On the trailer, each folded arm of the aircraft is held by a plastic jaw on its neighbour. Design the soft part inside that jaw.

Take the jaw's centre as the origin. The back of the jaw is a half circle of 34 mm radius. From its ends two straight cheeks, 68 mm apart, run 16 mm toward the open side. The jaw is 14 mm thick.

The arm is an anodised tube 55 mm across, which comes to rest at the origin. One person pushes it in and pulls it out by hand, with roughly 100 N. It must stay in over rough tracks, must not be scratched, and can arrive a few millimetres out of line. The part sees sun, dew and pesticide. Make 1,600 a year.

A soft part of constant thickness can be stamped from sheet with a simple steel-rule die, so the liner is 6 mm EPDM, which stands sun and water. It is glued into the middle of the jaw's thickness.

Its outside follows the jaw: a half circle of 34 mm radius and two straight sides. The inside has a radius of 30.5 mm, which leaves 3.5 mm of rubber and 3 mm of space behind the tube. At the lips only 0.4 mm is left. An arm that folds up to 3 mm to one side still enters between the lips' outer slopes, which start 61 mm apart, but it then leans on one lip and squeezes it.

Two lips hold the tube. They stand 52 mm apart, so each gives way by 1.5 mm as the 55 mm tube passes. They are narrowest from 10 to 12 mm out from the centre, just past the tube's widest part, and slope on both sides, so that the arm goes in and comes out by hand. The passing force of about 100 N is an estimate and needs a trial fit, also with an arm 3 mm out of line.

CAD program (CadQuery, mm):

```python
"""Clip liner."""

import cadquery as cq

TUBE_D = 55
CLIP_SPAN = 115
CLIP_JAW = 34
CLIP_TIP = 131
LINER_T, LINER_R, LINER_MOUTH = 6, 30.5, TUBE_D - 3      # the folded neighbour passes the lips with about 100 N


lip = [(0, LINER_R), (10, LINER_MOUTH / 2), (12, LINER_MOUTH / 2), (CLIP_TIP - CLIP_SPAN, LINER_R)]

result = (
    cq.Workplane("XY")
    .moveTo(0, CLIP_JAW)
    .threePointArc((-CLIP_JAW, 0), (0, -CLIP_JAW))
    .lineTo(lip[-1][0], -CLIP_JAW)
    .polyline([(x, -y) for x, y in reversed(lip)], includeCurrent=True)
    .threePointArc((-LINER_R, 0), lip[0])
    .polyline(lip[1:], includeCurrent=True)
    .lineTo(lip[-1][0], CLIP_JAW)
    .close()
    .extrude(LINER_T)
)
```
